A 0.7 kg battery, 118 x 48 x 70 mm, stands on a lawn robot's deck and must not shift sideways when the robot hits something or is tipped on its side. One stop is needed beyond each 118 mm end, two a year, with its inner face 61 mm from the battery's middle; a strap 12 mm wide and 1 mm thick comes over the battery, goes round the stop under its middle and back up inside. Two 3 mm wood screws come up through the deck, 15.5 mm to each side of that middle along the stop, and reach 11.2 mm above it; the air under the cover can be damp.

Wood screws from below ask for a solid block that holds a thread, and damp asks for a wood that lasts. Teak, sawn to length, does both with a few simple cuts.

The strip is 50 mm long, a little more than the battery's 48 mm side, and 15 mm wide. Its height of 14 mm leaves nearly 2 mm of wood above the pilot holes, which are 2.1 mm across and 11.5 mm deep, just past the screws' tips.

A notch 13 mm wide and 1.5 mm high crosses the underside at the middle. The strap threads through it with 1 mm to spare in width and 0.5 mm in height, so the strip still sits flat. Between notch and pilot hole 8 mm of wood remains, and 8 mm more stands beyond each hole, so the ends don't split.

The part in CadQuery (millimetres):

```python
"""Side strip."""

from math import radians, tan
import cadquery as cq

STRIP_W = 15
STRIP_H = 14
SIDE_STRIP_L = 50
STRAP_WAY_W = 13
STRAP_WAY_H = 1.5
SIDE_STRIP_SCREWS = (-15.5, 15.5)
WOOD_PILOT, WOOD_PILOT_L = 2.1, 11.5


def drilled(d, depth):
    """A hole with a 118 degree point, going up from the origin."""
    return (
        cq.Workplane("XZ")
        .polyline([(0, 0), (d / 2, 0), (d / 2, depth), (0, depth + d / 2 / tan(radians(59)))])
        .close()
        .revolve(360, (0, 0), (0, 1))
    )


strip = (
    cq.Workplane("XY")
    .box(SIDE_STRIP_L, STRIP_W, STRIP_H, centered=(True, True, False))
    .cut(cq.Workplane("XY").box(STRAP_WAY_W, STRIP_W, STRAP_WAY_H, centered=(True, True, False)))
)
for x in SIDE_STRIP_SCREWS:
    strip = strip.cut(drilled(WOOD_PILOT, WOOD_PILOT_L).translate((x, 0, 0)))

result = strip
```
